- Joins motor, pump head and base of a bench pump, and carries the motor and both heads. 300 a year.
- Datum: shaft axis and motor face.
- Motor: NEMA 23, pilot 38.1, four #8-32 screws on a 47.14 square, reaching 7.1 in.
- Pump head on the opposite face: #8-32 screws on the same square, reaching 6.9 in; 3.175 dowels at x = ±24. Its 12.7 air piston, 30.3 above the shaft, rests on this part and needs 5.5 bar behind it. Round it, a 14 x 1 O-ring in the head's face seals on this part.
- Air fitting: #10-32, 7 mm hexagon, on the motor's side; the motor's flange reaches 28.6 up.
- Base: 33.4 below the shaft; #8-32 screws at ±17.5 and dowels at ±24.5, 7.6 from the motor face.
- A 36.6 disc turns 7.1 to 8.0 from the motor face. Its sensor, 24.8 x 10.4, enters from below, with #4-40 screws at ±9.525 and its seat 22 below the shaft.
- Bending at the foot: 13.7 N m.

Everything refers to the shaft, so I mill this from one piece of 6061, 57.15 wide and 15.2 thick. The motor's and the head's screws share four threaded through holes. Together they reach 14.0 mm in, so 1.2 mm remains between their ends.

The 38.15 bore locates the motor and also gives the disc 0.8 mm of room all round. The sensor's pocket is 26 x 11.4, with a narrower window up into the bore. It leaves two legs 15.6 wide, or 11.4 beside the motor's screw holes, stressed to 13,700 / 880 = 16 MPa at most.

The air chamber is 11.1 across and 8 deep. Being smaller than the air piston, it leaves a rim for the piston to rest on. The port lies 34.3 up, 4 mm above the chamber's axis, because a fitting on that axis would hit the motor's flange. Its drill still breaks into the chamber.

The part in CadQuery (millimetres):

```python
"""Near upright."""

from math import radians, tan
import cadquery as cq


class Thread:
    def __init__(self, name, d, pitch, drill, clear):
        self.name, self.d, self.pitch, self.drill, self.clear = name, d, pitch, drill, clear


INCH = 25.4
LEAD = 0.3  # lead-in chamfer of pilot bore and dowel holes
POINT = 118  # drill point
REAM_STOCK, REAM_SHORT = 0.15, 0.6  # on the diameter, and under a reamer
RUN_OUT = 2  # pitches of drilled hole under a blind thread
NO4 = Thread("#4-40", 2.84, 0.635, 2.25, 3.2)
NO8 = Thread("#8-32", 4.17, 0.794, 3.4, 4.5)
NO10 = Thread("#10-32", 4.83, 0.794, 4.1, 5.1)
DOWEL_D = INCH / 8
DOWEL_IN = 5.5
DOWEL_OUT = 4.6
DOWEL_PRESS, DOWEL_SLIP = DOWEL_D - 0.02, DOWEL_D + 0.03  # reamed
FRAME_W = 57.15
BOLT_SQUARE = 47.14
PILOT_D = 38.1
UPRIGHT_T = 15.2
TOP, CREST = 39.5, 20  # height and width of the flat top
ADJUST_Y = 30.3  # axis of air piston and chamber
FOOT = 33.4  # shaft over the base
PILOT_BORE = PILOT_D + 0.05
CHAMBER_D, CHAMBER_L, AIR_PORT_Y, AIR_PORT_L = 11.1, 8, 34.3, 6.2
BLOCK_DOWEL_X = 24
FOOT_SCREW_X, FOOT_DOWEL_X, FOOT_THREAD_L = 17.5, 24.5, 7.7
SENSOR_Y, SENSOR_SCREW_X = -22, 9.525
SENSOR_POCKET, SENSOR_WINDOW, POCKET_R = (26, 11.4), (12, 11.4), 2.5
SIDES = (-1, 1)


def square(a, b=None):
    """The corners of a centred hole pattern."""
    return [(sx * a / 2, sy * (b or a) / 2) for sx, sy in ((-1, -1), (1, -1), (1, 1), (-1, 1))]


def gable(width, bottom, shoulder, top):
    """The part's outline, seen along the shaft."""
    return [(-width / 2, bottom), (width / 2, bottom), (width / 2, shoulder), (CREST / 2, top), (-CREST / 2, top), (-width / 2, shoulder)]


def drilled(points, d, depth, drill, drill_depth, lead=0):
    """Cutters for blind holes that end in the drill's point, opened to d down to depth."""
    tip = drill_depth + drill / 2 / tan(radians(POINT / 2))
    profile = [(0, 0), (d / 2 + lead, 0)]
    if lead:
        profile.append((d / 2, -lead))
    profile += [(d / 2, -depth), (drill / 2, -depth), (drill / 2, -drill_depth), (0, -tip)]
    cutter = cq.Workplane("XZ").polyline(profile).close().revolve(360, (0, 0), (0, 1)).val()
    return points.eachpoint(lambda loc: cutter.moved(loc), True)


def tapped(points, thread, depth):
    """A blind thread over its tap drill."""
    return drilled(points, thread.d, depth, thread.drill, depth + RUN_OUT * thread.pitch)


def reamed(points, d, depth):
    """A blind dowel hole: the reamer stops short of the drill's point."""
    return drilled(points, d, depth, round(d - REAM_STOCK, 1), depth + REAM_SHORT, LEAD)


def on_sides(plane, x):
    """A point on either side of the plane's origin."""
    return plane.pushPoints([(s * x, 0) for s in SIDES])


front = cq.Workplane("XY", origin=(0, 0, UPRIGHT_T))
air_port = cq.Workplane("YX", origin=(0, AIR_PORT_Y, 0)).pushPoints([(0, 0)])
underside = cq.Workplane("XZ", origin=(0, -FOOT, UPRIGHT_T / 2))
sensor_seat = cq.Workplane("XZ", origin=(0, SENSOR_Y, UPRIGHT_T / 2))

pocket = underside.rect(*SENSOR_POCKET).extrude(-FOOT - SENSOR_Y).edges("|Y").fillet(POCKET_R)
window = underside.rect(*SENSOR_WINDOW).extrude(-FOOT / 2).edges("|Y").fillet(POCKET_R)

upright = (
    cq.Workplane("XY")
    .polyline(gable(FRAME_W, -FOOT, FRAME_W / 2, TOP))
    .close()
    .moveTo(0, 0)
    .circle(PILOT_BORE / 2)  # NEMA 23 pilot
    .extrude(UPRIGHT_T)
    .faces("<Z")
    .edges("%CIRCLE")
    .chamfer(LEAD)
    .copyWorkplane(front)
    .pushPoints(square(BOLT_SQUARE))  # NEMA 23 holes, for motor and pump head
    .hole(NO8.d)
    .pushPoints([(0, ADJUST_Y)])
    .hole(CHAMBER_D, CHAMBER_L)
    .cut(tapped(air_port, NO10, AIR_PORT_L))  # #10-32 air port
    .cut(reamed(on_sides(front, BLOCK_DOWEL_X), DOWEL_PRESS, DOWEL_IN))
    .cut(pocket)
    .cut(window)
    .copyWorkplane(sensor_seat)
    .pushPoints([(s * SENSOR_SCREW_X, 0) for s in SIDES])
    .hole(NO4.d, -SENSOR_Y / 2)
    .cut(tapped(on_sides(underside, FOOT_SCREW_X), NO8, FOOT_THREAD_L))
    .cut(reamed(on_sides(underside, FOOT_DOWEL_X), DOWEL_SLIP, DOWEL_OUT))
)

result = upright
```
